We need a single-use row of eight white, opaque reaction vessels for real-time PCR, 5,000,000 rows a year.

Take the cycler block's top face as datum. Its wells are at 9.0 mm pitch both ways, 5.6 mm across at the face, 17° included and 10 mm deep. Mouths must stand 10 to 12.5 mm above the face, and the row may be 85 mm long. Racks have straight 6.5 mm holes.

Each mouth takes a hollow plug 5.5 mm across, entering up to 3 mm, whose flange stops on the mouth. It must seal 1 bar and close at under 30 N. Each vessel holds 0.2 ml below the plug.

A thumb presses 40 N on one mouth. The wall may delay heat by 1 s. Service is up to 105 °C, with one empty autoclave run at 121 °C. Users lift the row by its ends and cut it with scissors.

Heat sets the wall. Polypropylene at 0.25 mm delays it by about 0.25² / 0.1 = 0.6 s, and it stands the autoclave. The 40 N thumb then gives 9.4 MPa at the well's mouth.

The 17° cone seats 9.46 mm deep, so a height of 20.7 mm puts the mouths 11.2 mm above the block. The barrel is 6.4 mm across, to enter the rack.

In the bore, a rounded ring of 5.38 mm grips the plug over a narrow band. Gripping its whole length would take far more force. Below the ring the bore clears the plug at 5.6 mm.

Rims of 8.0 mm leave 1.0 mm gaps for scissors. Three narrow bridges cross each gap and flex, so that every cone can seat. Short end tabs make the row 75.6 mm long.

It is one injection moulding, gated in a dimple at each tip so that the thin cones fill evenly. The ring stretches 4% as it strips off its core pin, so the mould needs no slides.

The model, in CadQuery:

```python
"""Tube strip.

Z points up from the tubes' tips; the seated block's top face is at Z = 9.46.
"""

from math import acos, atan, cos, radians, sin, tan
import cadquery as cq

TUBES = 8
PITCH = 9.0
HEIGHT = 20.7
SHOULDER_D = 6.0
CONE_H = 10.8  # keeps the tip 0.5 off the floor of a well 5.6 across and 10 deep
CONE_ANGLE = 17  # included
SHOULDER_ROUND = 8.0
BARREL_D = 6.4  # under the rim: hangs free in rack holes from 6.5
NECK_ROUND = 0.3
TIP_H = 1.2
DIMPLE_D = 1.4
DIMPLE_DEPTH = 0.15
GATE_D = 0.6  # the gate's stub, in the dimple
GATE_SUNK = 0.05
PLUG_D = 5.5
RING_D = PLUG_D - 0.12  # only the ring's crest squeezes the plug
RING_R = 0.8
RING_BLEND = 0.5  # the ring rides over this edge of the core pin
BORE_D = PLUG_D + 0.1  # under the ring: clears the plug and takes a cap's bead
BORE_DRAFT = 1
LEAD_IN = 1.2  # from the lip down to the ring's crest
LEAD_ANGLE = 15
CONE_WALL = 0.25
DEPTH = 20.0  # from the lip to the floor
BORE_ROUND = 3.0  # blends bore and cone
LIP_D = 7.4  # the cap's flange stops on this ring
LIP_H = 0.5
LIP_DRAFT = 10
LIP_ROUND = 0.2
WEB_T = 0.8
WEB_DRAFT = 2  # from its top, outside and in the windows
RIM_D = 8.0
BOW_R = 3.6
BOW_W = 0.8
TIE_W = 1.4
TAB_W = 5.4
TAB_REACH = 6.3  # from the end tube's axis
TAB_ROUND = 0.6
CORNER_ROUND = 0.4
EDGE_ROUND = 0.2
MARK_D = 1.4  # a pit in the top of one tab tells tube 1 from tube 8
MARK_DEPTH = 0.3
MARK_DRAFT = 15
SPAN = (TUBES - 1) * PITCH
LENGTH = SPAN + 2 * TAB_REACH
RIM_END = (SPAN + RIM_D) / 2
TAB_MIDDLE = (RIM_END + LENGTH / 2) / 2
WEB_TOP = HEIGHT - LIP_H
WEB_UNDER = WEB_TOP - WEB_T
SEAL_Z = HEIGHT - LEAD_IN
FLOOR_Z = HEIGHT - DEPTH
HALF_CONE = radians(CONE_ANGLE / 2)


def tube_outside():
    """One tube, solid: dimpled tip, cone, barrel and lip."""
    tip_r = SHOULDER_D / 2 - (CONE_H - TIP_H) * tan(HALF_CONE)
    lip_r = LIP_D / 2 - LIP_H * tan(radians(LIP_DRAFT))
    rise = atan(DIMPLE_DEPTH / (DIMPLE_D / 2))  # of the dimple's chord
    dimple_r = DIMPLE_D / 2 / sin(2 * rise)
    outline = (
        cq.Workplane()
        .moveTo(0, HEIGHT)
        .lineTo(lip_r, HEIGHT)
        .lineTo(LIP_D / 2, WEB_TOP)
        .lineTo(LIP_D / 2, WEB_UNDER)
        .lineTo(BARREL_D / 2, WEB_UNDER)
        .lineTo(SHOULDER_D / 2, CONE_H)
        .lineTo(tip_r, TIP_H)
        .tangentArcPoint((DIMPLE_D / 2, 0), relative=False)
        .threePointArc(
            (dimple_r * sin(rise), DIMPLE_DEPTH - dimple_r * (1 - cos(rise))),
            (0, DIMPLE_DEPTH),
        )
        .close()
    )
    half = (
        cq.Sketch()
        .face(outline.val())
        .vertices(cq.selectors.NearestToPointSelector((SHOULDER_D / 2, CONE_H)))
        .fillet(SHOULDER_ROUND)
        .reset()
        .vertices(cq.selectors.NearestToPointSelector((BARREL_D / 2, WEB_UNDER)))
        .fillet(NECK_ROUND)
        .reset()
    )
    gate = (
        cq.Workplane("XY", origin=(0, 0, GATE_SUNK))
        .circle(GATE_D / 2)
        .extrude(DIMPLE_DEPTH)
    )
    return (
        cq.Workplane("XZ")
        .placeSketch(half)
        .revolve(360, (0, 0, 0), (0, 1, 0))
        .union(gate)
    )


def tube_inside():
    """The room in one tube: round floor, cone, bore, sealing ring and lead-in."""
    slope, taper = tan(HALF_CONE), tan(radians(BORE_DRAFT))
    ramp = acos(1 - (BORE_D - RING_D) / 2 / RING_R)  # of the ring's underside
    bore_z = SEAL_Z - RING_R * sin(ramp)  # ring meets bore
    apex_z = CONE_H - SHOULDER_D / 2 / slope + CONE_WALL / sin(HALF_CONE)
    knee_z = (BORE_D / 2 - bore_z * taper + apex_z * slope) / (slope - taper)  # bore meets cone
    knee_r = (knee_z - apex_z) * slope
    floor_r = (FLOOR_Z - apex_z) * sin(HALF_CONE) / (1 - sin(HALF_CONE))  # tangent to the cone
    lead = radians(LEAD_ANGLE)
    lead_r = RING_D / 2 + RING_R * (1 - cos(lead))  # lead-in meets ring
    lead_z = SEAL_Z + RING_R * sin(lead)
    outline = (
        cq.Workplane()
        .moveTo(0, HEIGHT)
        .lineTo(lead_r + (HEIGHT - lead_z) * tan(lead), HEIGHT)
        .lineTo(lead_r, lead_z)
        .threePointArc((RING_D / 2, SEAL_Z), (BORE_D / 2, bore_z))
        .lineTo(knee_r, knee_z)
        .lineTo(floor_r * cos(HALF_CONE), FLOOR_Z + floor_r * (1 - sin(HALF_CONE)))
        .tangentArcPoint((0, FLOOR_Z), relative=False)
        .close()
    )
    half = (
        cq.Sketch()
        .face(outline.val())
        .vertices(cq.selectors.NearestToPointSelector((knee_r, knee_z)))
        .fillet(BORE_ROUND)
        .reset()
        .vertices(cq.selectors.NearestToPointSelector((BORE_D / 2, bore_z)))
        .fillet(RING_BLEND)
        .reset()
    )
    return cq.Workplane("XZ").placeSketch(half).revolve(360, (0, 0, 0), (0, 1, 0))


def web_outline(inset):
    """The web's outer contour, drawn in by the draft: bows, rims and tabs."""
    tab_x = (SPAN + TAB_REACH) / 2 - inset
    return (
        cq.Sketch()
        .rarray(PITCH, 1, TUBES - 1, 1)  # bows
        .circle(BOW_R - inset)
        .reset()
        .rarray(PITCH, 1, TUBES, 1)  # rims
        .circle(RIM_D / 2 - inset)
        .reset()
        .push([(-tab_x, 0), (tab_x, 0)])  # tabs
        .rect(TAB_REACH, TAB_W - 2 * inset)
        .reset()
        .clean()
        .vertices(cq.selectors.BoxSelector((-RIM_END, -RIM_D, -1), (RIM_END, RIM_D, 1)))
        .fillet(CORNER_ROUND + inset)
        .reset()
        .vertices("<X or >X")
        .fillet(TAB_ROUND - inset)
        .reset()
    )


def web_window(inset):
    """The window between a bow, its tie and two rims, widened by the draft."""
    return (
        cq.Sketch()
        .circle(BOW_R - BOW_W + inset)
        .push([(-PITCH / 2, 0), (PITCH / 2, 0)])
        .circle(RIM_D / 2 - inset, mode="s")
        .reset()
        .push([(0, TIE_W / 2 - inset - BOW_R)])
        .rect(PITCH, 2 * BOW_R, mode="s")
        .reset()
        .vertices()
        .fillet(CORNER_ROUND + inset)
        .reset()
    )


def drafted(section):
    """A body as thick as the web, from its section at the top to that underneath."""
    under = section(WEB_T * tan(radians(WEB_DRAFT)))
    return (
        cq.Workplane("XY", origin=(0, 0, WEB_TOP))
        .placeSketch(section(0), under.moved(cq.Location(cq.Vector(0, 0, -WEB_T))))
        .loft(ruled=True)
    )


def in_row(body, count):
    """Copies of a body along the strip."""
    return (
        cq.Workplane()
        .rarray(PITCH, 1, count, 1)
        .eachpoint(lambda loc: body.val().moved(loc))
    )


def strip_outside():
    """The web and the eight tubes, before they are hollowed."""
    window = drafted(web_window)
    windows = window.union(window.rotate((0, 0, 0), (0, 0, 1), 180))
    return (
        drafted(web_outline)
        .cut(in_row(windows, TUBES - 1))
        .faces("<Z")
        .edges()
        .fillet(EDGE_ROUND)
        .union(in_row(tube_outside(), TUBES))
    )


def tab_mark():
    """The pit beside tube 1."""
    top = cq.Plane(origin=(-TAB_MIDDLE, 0, WEB_TOP), xDir=(1, 0, 0), normal=(0, 0, -1))
    return cq.Workplane(top).circle(MARK_D / 2).extrude(MARK_DEPTH, taper=MARK_DRAFT)


strip = (
    strip_outside()
    .cut(in_row(tube_inside(), TUBES))
    .faces(">Z")
    .edges()
    .fillet(LIP_ROUND)
    .cut(tab_mark())
)

result = strip
```
